- Drives a ducted underwater thruster: about 50 N ahead and 40 N astern from 0.5 N m at 3,500 rpm. Seen from the tail, it turns clockwise to drive ahead.
- Datum: the tail-side face of the rotor that carries it. The rotor is 36 mm across, with a 1 mm chamfer, and reaches 26.5 mm forward.
- Rotor face: two M3 threads on an 18 mm circle, two 4 mm vents on a 15 mm circle square to them, and a 5 mm shaft standing 2.5 mm proud.
- Duct bore: 82 mm at 4.5 mm aft, widening evenly to 88.6 at 40.5 forward.
- A fixed cone, 41 mm across, begins 4.5 mm aft; it is hollow, 36 mm wide at its mouth, and takes in the heads of the rotor's screws; the motor's fixed cup begins 28 mm forward.
- Grit, weed and knocks, fresh and sea water.
- 400 a year.

Knocks and grit call for a tough plastic, and 400 a year for a mould: polycarbonate, injection moulded.

Three blades of 80 mm pitch move 4.7 m/s at 3,500 rpm, above the 3.6 m/s that 50 N needs through this duct. Each spans 84 degrees. Three make 252, so no blade hides another and the mould opens straight, without slides. The parting follows the blades' edges.

The tips follow the duct's taper 1 mm inside it, about 82 mm across. At the root the blades are 3.9 mm thick along the axis. A third of the thrust, 17 N at 12 mm, stresses them to about 5 MPa. Polycarbonate cracks from notches, so roots and cup corner are rounded 1.2 mm; the rotor's chamfer clears the latter.

The hub is a cup over the rotor with a 3 mm floor, which leaves 1.5 mm to the fixed cone. Screw holes, vents and shaft hole pass through it.

The model, in build123d:

```python
"""Right hand propeller. z points to the tail; the brief's datum, the rotor's tail-side face, lies at z = -9.5."""

from math import cos, radians, sin
from build123d import *

CLEARANCE = {2: 2.4, 3: 3.4, 4: 4.5, 5: 5.5, 6: 6.6}
DUCT_WIDEST_Z = -50
THROAT_R, THROAT_Z, INLET_R = 41, -5, 44.3
HUB_R = 20.5
STATOR_Z = -36
ROTOR_D = 36
ROTOR_TOP = -9.5
SHAFT_D = 5
PROP_TOP, PROP_SCREW_R, BLADES, PROP_PITCH, BLADE_SPAN, BLADE_TOP, TIP_GAP = -6.5, 9, 3, 80, 84, -9.5, 1
ROOT_R = 1.2
ROTOR_VENT_D, ROTOR_VENT_R = 4, 7.5  # through disc and propeller: air leaves the rotor, and water reaches its thrust bush and the stator
DOWN = (Align.CENTER, Align.CENTER, Align.MAX)


def polar(r, angle):
    return r * cos(radians(angle)), r * sin(radians(angle))


def ring_of(r, count, start=0):
    return [polar(r, start + 360 / count * k) for k in range(count)]


def on_level(points, z):
    return [Pos(x, y, z) for x, y in points]


def outline(points):
    """A polygon; a third number rounds that corner."""
    with BuildSketch() as sketch:
        with BuildLine():
            Polyline(*[p[:2] for p in points], close=True)
        make_face()
        for x, y, r in (p for p in points if len(p) == 3):
            fillet(sketch.vertices().sort_by_distance((x, y, 0))[0], r)
    return sketch.sketch


def turned(profile, mode=Mode.ADD):
    """Revolves a list of (radius, z) about z."""
    return revolve(Plane.XZ * outline(profile), Axis.Z, mode=mode)


def drill(places, d, depth):
    with Locations(*places):
        Cylinder(d / 2, depth, align=DOWN, mode=Mode.SUBTRACT)


PROP_SCREWS = ring_of(PROP_SCREW_R, 2)
ROTOR_VENTS = ring_of(ROTOR_VENT_R, 2, 90)


def duct_bore(z):
    return THROAT_R + (INLET_R - THROAT_R) * (z - THROAT_Z) / (DUCT_WIDEST_Z - THROAT_Z)


BLADE_ROWS = [(0, 1.2, 0.9, 3), (0.125, 2.4, 1.3, 0.6), (0.25, 3.2, 1.6, 0), (0.375, 3.7, 1.7, 0), (0.5, 3.9, 1.8, 0), (0.625, 3.8, 1.7, 0), (0.75, 3.4, 1.6, 0.2), (0.875, 2.6, 1.3, 1.6), (1, 1.3, 0.9, 6)]


def blade_station(share, hand):
    """The plane through the axis at that share of a blade's span, and the blade's height there."""
    angle = -hand * BLADE_SPAN * (share - 0.5)
    return Rot(0, 0, angle) * Location(Plane.XZ), BLADE_TOP - PROP_PITCH * BLADE_SPAN * share / 360


def under_blades(hand, bottom, rise=0):
    """Solids that fill a ring up to the mould's parting, which follows each blade and ramps back to the next."""
    inner, outer = HUB_R - 4, 80

    def section(share, height_of):
        z = blade_station(height_of, hand)[1] + rise
        return blade_station(share, hand)[0] * outline([(inner, bottom), (outer, bottom), (outer, z), (inner, z)])

    first, last, period = -0.05, 1.05, 360 / BLADES / BLADE_SPAN
    with BuildPart() as blade:
        loft([section(share, share) for share in (first + (last - first) * k / 8 for k in range(9))])
    with BuildPart() as ramp:
        loft([section(last, last), section(first + period, first)])
    return [Rot(0, 0, 360 / BLADES * k) * solid.part for k in range(BLADES) for solid in (blade, ramp)]


PROP_HUB = {1: (HUB_R - 0.6, HUB_R - 0.1), -1: (HUB_R + 0.5, HUB_R)}  # above and under the parting: the hub's radius at its top and at its mouth


def hub_wall(side, z):
    top, mouth = PROP_HUB[side]
    return top + (mouth - top) * (z - PROP_TOP) / (STATOR_Z - PROP_TOP), z


def blade_root(side, z):
    """The round in which a blade's upper (1) or lower face runs out into the hub's wall."""
    r, toe = hub_wall(side, z)[0], z + side * ROOT_R
    return [(r + 0.12, z, ROOT_R), (r - 0.15, toe), (HUB_R - 1.5, toe)]


hand = 1

sections = []
for share, root, tip, back in BLADE_ROWS:
    place, z = blade_station(share, hand)
    r = duct_bore(z) - TIP_GAP - back
    sections.append(place * outline([*reversed(blade_root(-1, z - root / 2)), (r, z - tip / 2), (r, z + tip / 2), *blade_root(1, z + root / 2)]))
with BuildPart() as blade:
    loft(sections)
with BuildPart() as prop:
    add(under_blades(hand, STATOR_Z - 1, 0.2))  # under the parting the hub's draft runs the other way
    turned([(HUB_R - 1.5, PROP_TOP), hub_wall(-1, PROP_TOP), hub_wall(-1, STATOR_Z), (HUB_R - 1.5, STATOR_Z)], Mode.INTERSECT)
    turned([(0, PROP_TOP), (*hub_wall(1, PROP_TOP), 1), hub_wall(1, STATOR_Z), (ROTOR_D / 2 + 0.6, STATOR_Z), (ROTOR_D / 2 + 0.1, ROTOR_TOP, ROOT_R), (0, ROTOR_TOP)])
    with PolarLocations(0, BLADES):
        add(blade.part)
    drill([Pos(0, 0, PROP_TOP)], SHAFT_D + 0.2, PROP_TOP - ROTOR_TOP)
    drill(on_level(PROP_SCREWS, PROP_TOP), CLEARANCE[3], PROP_TOP - ROTOR_TOP)
    drill(on_level(ROTOR_VENTS, PROP_TOP), ROTOR_VENT_D, PROP_TOP - ROTOR_TOP)

result = prop.part
```
